A small lever swings on two ball bearings on a fixed shaft. One screw in the shaft's end has to hold the bearings' inner rings. Design what goes between screw and bearing.

Given:
- shaft Ø17, its end 0.5 mm below the bearing's face, with an M6 thread for an M6x16 cap screw, head Ø10;
- bearing inner ring from Ø17 to Ø19.9; the shield outside it lies 0.3 mm below the face and must not be touched;
- screw tightened to 8 kN;
- moving rods pass 12 mm from the shaft's axis;
- 200 a year, no maintenance.

The screw's head is smaller than the shaft, so the washer has to bridge from Ø10 out to the ring at Ø17. That makes it a short beam and not a packing piece, and thickness matters.

At 8 kN the bending across its middle is about 12.7 N m. A 5 mm thickness with a 6.6 mm hole offers 56 mm³, so C45 sees roughly 230 MPa on average. In a ring the stress gathers at the hole: it is about 420 MPa at the edge there, and normalised C45, which yields a little above 300 MPa, gives slightly at that edge when the screw is first tightened. The whole section yields only at about twice the load, so the washer holds. An ordinary thin washer would dish.

The outside is Ø20: it covers the whole inner ring, stays above the sunken shield and keeps 2 mm from the rods. The face toward the bearing keeps its full diameter; the outer one has a small chamfer. It is turned and parted off the bar in one go.

The model, in build123d:

```python
"""End washer."""

from build123d import *

CLEARANCE = {2.5: 2.9, 3: 3.4, 4: 4.5, 5: 5.5, 6: 6.6, 8: 9}
SMALL_LEAD = 0.3
STUB_COLLAR = 20
END_WASHER_T = 5


def chamfered(*corners):
    """The points of a half section (r, z); a third figure chamfers that corner."""
    points = []
    for before, corner, after in zip(corners[-1:] + corners[:-1], corners, corners[1:] + corners[:1]):
        here = Vector(corner[:2])
        ends = [here + (Vector(p[:2]) - here).normalized() * corner[2] for p in (before, after)] if len(corner) > 2 else [here]
        points += [(p.X, p.Y) for p in ends]
    return points


def section(points):
    """A half section, ready to be revolved about Z."""
    with BuildSketch(Plane.XZ) as half:
        Polygon(*points, align=None)
    return half.sketch


def sleeve_section(bore, outside, length, lead=SMALL_LEAD):
    return chamfered((bore / 2, 0), (outside / 2, 0), (outside / 2, length, 0.2), (bore / 2, length, lead))


END_WASHER_SECTION = sleeve_section(CLEARANCE[6], STUB_COLLAR, END_WASHER_T)
points = END_WASHER_SECTION

with BuildPart() as p:
    revolve(section(points), Axis.Z)

result = p.part
```
